Design the cover for the service opening in a delivery robot's rear face. Behind it are the battery's plug, which depot staff reach through the opening, and electronics that need air.

The opening is 180 x 64 mm with 5 mm corners, in flat 1.2 mm steel. From its centre, M3 threads sit at x = -92, 0 and 92, at 38 mm above and below. A switch recess begins 127 mm to one side, and the body's top edge is 62 mm above.

It must let air through at least 800 mm² of open area after coating, and stop a 3 mm rod. The robot backs up to a charging dock, so keep the cover close to the face. It gets bumped by carts and is opened often. 200 a year.

Flat steel is enough here, as the face behind it is flat and supports the rim. The cover is 1.2 mm DC01, laser-cut to 196 x 88 mm with 4 mm corners and powder-coated. It overlaps the opening by 8 mm at the ends and 12 mm above and below, and adds only its own thickness and the low screw heads to the face.

Air passes through a band of 220 holes, 44 by 5, each 2.5 mm wide at 4 mm pitch. That is 1,080 mm² as cut. Powder of 0.08 mm narrows each hole to about 2.34 mm, which still leaves 945 mm². The 1.5 mm of steel between holes holds the band together.

The band sits 22 mm below the centre and is 174.5 mm long, so every hole opens into the 180 mm opening. Six 3.4 mm holes take the M3 screws.

The model, in CadQuery:

```python
"""Hatch."""

import cadquery as cq

CLEAR = {3: 3.4, 4: 4.5, 5: 5.5, 6: 6.6, 8: 9}
SKIN = 1.2
HATCH = (196, 88)
HATCH_VENTS, HATCH_VENT_D, HATCH_VENT_PITCH, HATCH_VENT_Z = (44, 5), 2.5, 4, -22
HATCH_SCREWS = [(x, z) for x in (-92, 0, 92) for z in (-38, 38)]


def make_hatch():
    return (
        cq.Workplane("XY")
        .box(*HATCH, SKIN, centered=(True, True, False))
        .edges("|Z")
        .fillet(4)
        .faces(">Z")
        .workplane(origin=(0, 0, 0))
        .pushPoints(HATCH_SCREWS)
        .hole(CLEAR[3])
        # the band of vent holes
        .faces(">Z")
        .workplane(origin=(0, HATCH_VENT_Z, 0))
        .rarray(HATCH_VENT_PITCH, HATCH_VENT_PITCH, *HATCH_VENTS)
        .hole(HATCH_VENT_D)
    )


result = make_hatch()
```
